A reception robot's touchscreen needs a frame round its edge, since visitors and trolleys will knock it.

- Glass: 543 × 329 mm, corner radius 6. Its face lies 19.5 mm in front of the housing's rear face.
- Housing back: a 5052 aluminium sheet, 543.8 × 329.8 × 1.5 mm, corner radius 6. It closes the frame at the rear and becomes one piece with it.
- The glass edge must not stand proud, yet a finger should wipe across without catching on a high step.
- A slim border in front, under 8 mm.
- Touch load: 30 N, also near the edge.
- In full view, painted. 120 a year, without a special tool.

One flat bar of 5052 aluminium, 4 × 20 mm, is bent round the four corners. It welds to the back, which is the same alloy, and needs no extrusion die. Four mitred lengths would put a weld on every visible corner.

The inside is 544 × 330 mm: 0.5 mm round the glass and 0.1 mm round the back sheet. The bar is bent across its 4 mm side, with 6 mm inside and 10 mm outside radius, so the corners match the glass.

A depth of 20 mm puts the front edge 0.5 mm above the glass. That guards its edge and leaves hardly a step.

The ends butt in the middle of the lower edge with a 0.4 mm gap, where it is least seen. The upper bar, taken alone as a beam over 544 mm, bends 0.5 mm under 30 N, so the rim stiffens the thin back. Paint follows once the back is welded in.

CAD program (OpenSCAD, mm):

```openscad
// Screen rim. One flat bar, bent round the screen and butted in the middle of its lower edge.

$fn = 96;

SEAM = 0.4;
SCREEN_WIDE = 552;
SCREEN_HIGH = 338;
SCREEN_THICK = 20;
SCREEN_RIM = 4;
SCREEN_CORNER = 10;

module screen_outline() {
    offset(r = SCREEN_CORNER)
        square([SCREEN_WIDE - 2 * SCREEN_CORNER, SCREEN_HIGH - 2 * SCREEN_CORNER], center = true);
}

module rim() {
    linear_extrude(height = SCREEN_THICK)
        difference() {
            screen_outline();
            offset(delta = -SCREEN_RIM)
                screen_outline();
            translate([0, -SCREEN_HIGH / 2])
                square([SEAM, 20], center = true);
        }
}

rim();
```
